A plastic cap closes the end of a robot joint, and the seam has to keep out dust and splashed water. The joint's barrel is about Ø120 outside and Ø112 inside at its rim, and is cut off at 15° to a square cut. Four screws pull the cap against fixed posts, so the space between rim and cap is always 2 mm along the barrel, whatever the seal does. The cap is light plastic and shouldn't be bent by the seal. Service staff open it now and then. Please design the seal; we use 3,000 a year.

A tilted cut through a round barrel is an ellipse, longer than the circle by 1 / cos 15° = 1.035. The gasket follows it: 124.0 x 119.8 mm outside and 116.0 x 112.0 mm inside, about 4 mm wide all round, so it covers the rim and doesn't hang into the joint.

The posts fix the gap, so thickness alone sets the squeeze. Square to the tilted rim the gap is 2 × cos 15° = 1.93 mm, so closed-cell EPDM foam 3 mm thick is squeezed by about a third. Solid rubber would need far more force for the same squeeze and could bow the cap between its four screws. Closed cells keep water from soaking through.

The piece is flat with one closed outline inside another, so a steel-rule die cuts it from sheet at little tooling cost.

The part in CadQuery (millimetres):

```python
"""Large cap gasket."""

import math
import cadquery as cq

SLANT = 15  # of the rim under the cap
FLARE = 1
GASKET = 3


class Module:
    """The sizes of one joint module. Its frame: z along the barrel toward the cap, x along the branch."""

    def __init__(m, radius, cap_wall):
        m.radius = radius
        m.cap_wall = cap_wall


LARGE = Module(
    radius=59,
    cap_wall=3,
)


def tan(degrees):
    return math.tan(math.radians(degrees))


def gasket_radii(m):
    return m.radius + FLARE - 0.1, m.radius - m.cap_wall


m = LARGE

outer, inner = gasket_radii(m)
stretch = math.hypot(1, tan(SLANT))

result = (
    cq.Workplane("XY")
    .ellipse(outer * stretch, outer)
    .ellipse(inner * stretch, inner)
    .extrude(GASKET)
)
```
